Tray of a fibre cassette, 48,000 a year: one MPO port behind, twelve LC ports in front. Datum: mid-width, front edge, sliding tray's underside; mm.

- Side guides: faces x ±42.5; shoulders z 8.5, caps z 11.1 from y 7; spines x ±47.3; stop y 120. Latch posts reach in to x ±45.9, rear faces y -16.9.
- Below: floor z 1.2, beads to z 2.7 from y 16. Above: next tray z 13.5.
- Three LC adapters 25.6 x 9.3, pitch 27, enter from the front up to a flange and clip by barbs above and below.
- MPO adapter 15.2 wide, 9.8 high, 26 long, flange screws 20 apart, centred at y 189.5.
- A snap-on lid, hooks at y 22, 73, 124 and 175 each side, closes it from above.
- Twelve fibres with slack, never under 30 radius.
- Slides in from the front, holds 50 N, comes out by hand.

Height is scarcest, so the adapters sit in a closed frame from z 1.4 to 12.8, with 1.0 skins round seats 25.8 x 9.4. Behind it the floor steps up to z 3 to pass over the beads. Windows through the skins take the adapters' barbs, so the lid carries no plug load.

Slides at x ±45.6 run in the guides, tapered at the rear for entry. Forwards they become latch arms 2.4 thick. Each barb overlaps its post by 1.0; as a beam 18.5 long, the arm yields with about 5 N. A tug compresses the arm and presses the barb outward. Pads meet the outer adapters after 1.7 and end the squeeze.

A drum of 30.2 radius stores the slack; draft leaves 30.07 at its top. Three fingers keep the coils down, with openings beneath them for the mould.

It is moulded in white ABS with side walls and floor of 1.2. A side core forms the seats, and pins form the holes in the two rear screw bosses.

The part in CadQuery (millimetres):

```python
"""Cassette base. The LC adapters clip into its frame. The two arms latch behind the guides' posts, and are squeezed together to draw it out."""

import cadquery as cq

BAY = 97
FLOOR_Y = 28.5
ST22_PILOT = 1.8
DRAFT = 0.5
GUIDE_W = 12
CAP_Y = 35.5
CASE_X, CASE_L = (BAY - GUIDE_W) / 2 - 0.3, 188  # half the width, 0.3 clear of each guide; the length, which puts the MPO adapter's centre at y 189.5
CASE_Z, WALL, SKIN, CASE_CORNER = (3, 11.8), 1.2, 1, 2.5  # underside and rim of the body, which passes over the beads; sides and floor; lid and frame
CASE_FLOOR, CASE_TOP = CASE_Z[0] + WALL, CASE_Z[1] + SKIN
FRAME_Z, FRAME_L, RAMP = 1.4, 12.5, 4  # the closed frame round the LC adapters reaches lower than the body
SLIDE_X, SLIDE_Z, SLIDE_END, SLIDE_LEAD = 45.6, (8.6, 10.8), 120, (6, 0.4, 0.8)  # under the guides' caps; length and depths of their tapers
ARM_T, ARM_ROOT, ARM_TIP, ARM_JOG, BARB_Y, BARB_H = 2.4, 2, -22, 0.5, -16.5, 1.3  # latch arms
PAD_X, PAD_Y = 41.5, (-17.5, -15.5)  # a pad inside each arm meets the outer adapter and ends the squeeze
WINDOW, WINDOW_Y = (2.4, 3.4), 4.2
DRUM_Y = 98
DRUM_R = (29, 30.2)
FINGER_W, FINGER_L, FINGERS = 6, 5, 3
HOOKS_Y = (22, 73, 124, 175)
LEG_W = 6
CATCH_Z = 5.8
QUAD_PITCH = 27
LC_PITCH = 6.25
LC_PAIRS = 13
QUADS = [-QUAD_PITCH, 0, QUAD_PITCH]
QUAD_PORTS = [(a * LC_PAIRS + b * LC_PITCH) / 2 for a in (-1, 1) for b in (-1, 1)]
PORTS = [q + p for q in QUADS for p in QUAD_PORTS]
QUAD_OPENING = (25.8, CASE_Z[1] - FRAME_Z - SKIN)
MPO_BODY = (15.2, 26, 9.8)
MPO_FLANGE = (25, 3)
MPO_L = 34
MPO_SCREWS, MPO_BOSS, MPO_PILOT_L = (-10, 10), (4.4, 8.2), 7.2
MPO_Y, MPO_Z = CASE_L + MPO_FLANGE[1] / 2, (CASE_Z[0] + CASE_TOP) / 2


def shape(*corners):
    """A polygon; a third number rounds that corner."""
    s = cq.Sketch().polygon([c[:2] for c in (*corners, corners[0])])
    for x, y, radius in (c for c in corners if len(c) == 3):
        s = s.vertices(cq.selectors.NearestToPointSelector((x, y, 0))).fillet(radius).reset()
    return s


def span(u0, u1, v0, v1, *radius):
    """A rectangle between two values of each axis, with round corners if a radius follows."""
    return shape((u0, v0, *radius), (u1, v0, *radius), (u1, v1, *radius), (u0, v1, *radius))


def case_outline(front):
    return shape((-CASE_X, front), (CASE_X, front), (CASE_X, CASE_L, CASE_CORNER), (-CASE_X, CASE_L, CASE_CORNER))


def mpo_notch():
    """The MPO adapter is as high as the cassette, and lies in a notch of its floor and lid."""
    return span(-MPO_BODY[0] / 2 - 0.15, MPO_BODY[0] / 2 + 0.15, MPO_Y - MPO_BODY[1] / 2 - 0.2, CASE_L + 1)


def case_hollow():
    """The room inside the cassette; its floor is lower under the plugs, and falls toward the frame."""
    sill, seat, stroke = FRAME_Z + SKIN, CASE_Z[0] + SKIN, 18
    room = (
        cq.Workplane("XY", origin=(0, 0, CASE_Z[1]))
        .placeSketch(span(WALL - CASE_X, CASE_X - WALL, FRAME_L, CASE_L - WALL, CASE_CORNER - WALL))
        .extrude(CASE_FLOOR - CASE_Z[1], taper=DRAFT)
        .faces("<Z").edges().fillet(0.4)
    )
    lc_plugs = (
        cq.Workplane("YZ")
        .polyline([(FRAME_L + 0.1, sill), (FRAME_L + 0.3, sill), (FRAME_L + RAMP, seat), (FRAME_L + RAMP + stroke, seat),
                   (FRAME_L + RAMP + stroke + 1, CASE_FLOOR), (FRAME_L + 0.1, CASE_FLOOR + 1)])
        .close()
        .extrude(QUAD_PITCH + QUAD_OPENING[0] / 2, both=True)
    )
    mpo_plug = (
        cq.Workplane("XY", origin=(0, 0, CASE_FLOOR))
        .placeSketch(span(-MPO_BODY[0] / 2, MPO_BODY[0] / 2, MPO_Y - MPO_L - stroke, CASE_L - 2 * WALL))
        .extrude(seat - CASE_FLOOR)
    )
    notch = (
        cq.Workplane("XY", origin=(0, 0, CASE_Z[1]))
        .placeSketch(mpo_notch())
        .extrude(CASE_Z[0] - CASE_Z[1], taper=DRAFT)
    )
    return room.union(lc_plugs).union(mpo_plug).union(notch)


def quad_openings():
    """The three seats of the LC adapters, through the frame; they are parallel, so that the adapters do not rock."""
    return (
        cq.Workplane("XZ")
        .pushPoints([(x, FRAME_Z + SKIN + QUAD_OPENING[1] / 2) for x in QUADS])
        .rect(*QUAD_OPENING)
        .extrude(-FRAME_L - 0.2)
    )


def finger_windows():
    """The openings through the floor under the fibre fingers."""
    start, end = DRUM_R[1] - 0.3, DRUM_R[1] + FINGER_L + 0.5
    return (
        cq.Workplane("XY", origin=(0, DRUM_Y, CASE_Z[0]))
        .polarArray((start + end) / 2, 90, 360, FINGERS)
        .rect(end - start, FINGER_W + 1)
        .extrude(CASE_Z[1] - CASE_Z[0] - SKIN, taper=DRAFT)
    )


(bottom, rim), (low, high), (lead, under, over) = CASE_Z, SLIDE_Z, SLIDE_LEAD
side, tip, crest = SLIDE_X - 0.5 if False else CASE_X - 0.5, SLIDE_X - ARM_JOG, SLIDE_X + BARB_H

outline = case_outline(-1)
body = cq.Workplane("XY", origin=(0, 0, high)).placeSketch(outline).extrude(FRAME_Z - high, taper=DRAFT)
body = body.union(cq.Workplane("XY", origin=(0, 0, high)).placeSketch(outline).extrude(CASE_TOP - high))

# the frame stands above the rim and below the floor; the rear edge is bevelled
body = body.intersect(
    cq.Workplane("YZ")
    .polyline([(0, FRAME_Z), (FRAME_L, FRAME_Z), (FRAME_L + RAMP, bottom), (CASE_L - 1, bottom), (CASE_L + 1, bottom + 2),
               (CASE_L + 1, rim), (FRAME_L, rim), (FRAME_L, CASE_TOP), (0, CASE_TOP)])
    .close()
    .extrude(BAY, both=True)
)
body = body.cut(case_hollow()).cut(quad_openings())
body = body.cut(
    cq.Workplane("XY", origin=(0, 0, FRAME_Z))
    .pushPoints([(x, WINDOW_Y) for x in PORTS])
    .rect(*WINDOW)
    .extrude(CASE_TOP - FRAME_Z)
)

# side slides, which end in the latch arms
slide = (
    cq.Workplane("XY", origin=(0, 0, low))
    .placeSketch(
        shape((side, ARM_ROOT), (SLIDE_X - ARM_T, ARM_ROOT, 0.5), (SLIDE_X - ARM_T, -3, 10), (tip - ARM_T, -9, 10), (tip - ARM_T, ARM_TIP, 0.8),
              (tip, ARM_TIP, 0.8), (tip, BARB_Y), (crest, BARB_Y), (crest, BARB_Y + 0.8), (tip, BARB_Y + 4.5), (tip, -9, 10), (SLIDE_X, -3, 10),
              (SLIDE_X, SLIDE_END - lead), (SLIDE_X - 1, SLIDE_END), (side, SLIDE_END))
    )
    .extrude(CASE_TOP - low)
)
pad = (
    cq.Workplane("XY", origin=(0, 0, low))
    .polyline([(PAD_X, PAD_Y[1]), (PAD_X, PAD_Y[0]), (PAD_X + 2, PAD_Y[0] - 2), (PAD_X + 2, PAD_Y[1] + 2)])
    .close()
    .extrude(CASE_TOP - low)
)
slide = slide.union(pad).intersect(
    cq.Workplane("YZ")
    .polyline([(ARM_TIP, low), (SLIDE_END - lead, low), (SLIDE_END, low + under), (SLIDE_END, high - over), (SLIDE_END - lead, high),
               (CAP_Y - FLOOR_Y - 1, high), (CAP_Y - FLOOR_Y - 1, CASE_TOP), (ARM_TIP, CASE_TOP)])
    .close()
    .extrude(BAY, both=True)
)
body = body.union(slide).union(slide.mirror("YZ"))

# notches for the lid's hooks
body = body.cut(
    cq.Workplane("XY", origin=(0, 0, bottom))
    .pushPoints([(s * CASE_X, y) for s in (-1, 1) for y in HOOKS_Y])
    .rect(2 * WALL + 0.4, LEG_W + 0.4)
    .extrude(CATCH_Z + 0.1 - bottom, taper=DRAFT)
)

# screw bosses
body = body.union(
    cq.Workplane("XY", origin=(0, 0, CASE_FLOOR))
    .pushPoints([(x, CASE_L - (MPO_BOSS[1] + 0.5) / 2) for x in MPO_SCREWS])
    .rect(MPO_BOSS[0], MPO_BOSS[1] - 0.5)
    .extrude(MPO_Z + MPO_BOSS[0] / 2 - CASE_FLOOR, taper=DRAFT)
)
body = body.cut(
    cq.Workplane("XZ", origin=(0, CASE_L, MPO_Z))
    .pushPoints([(x, 0) for x in MPO_SCREWS])
    .circle(ST22_PILOT / 2)
    .extrude(MPO_PILOT_L)
)

# drum that limits the fibres' bend
body = body.union(
    cq.Workplane("XY", origin=(0, DRUM_Y, CASE_FLOOR)).circle(DRUM_R[1]).extrude(rim - CASE_FLOOR, taper=2 * DRAFT)
)
body = body.cut(
    cq.Workplane("XY", origin=(0, DRUM_Y, rim)).circle(DRUM_R[0]).extrude(CASE_FLOOR - rim, taper=2 * DRAFT)
)
finger_start, finger_end = DRUM_R[0] + 0.5, DRUM_R[1] + FINGER_L
body = body.union(
    cq.Workplane("XY", origin=(0, DRUM_Y, rim))
    .polarArray((finger_start + finger_end) / 2, 90, 360, FINGERS)
    .rect(finger_end - finger_start, FINGER_W)
    .extrude(-SKIN)
)
body = body.cut(finger_windows())

result = body
```
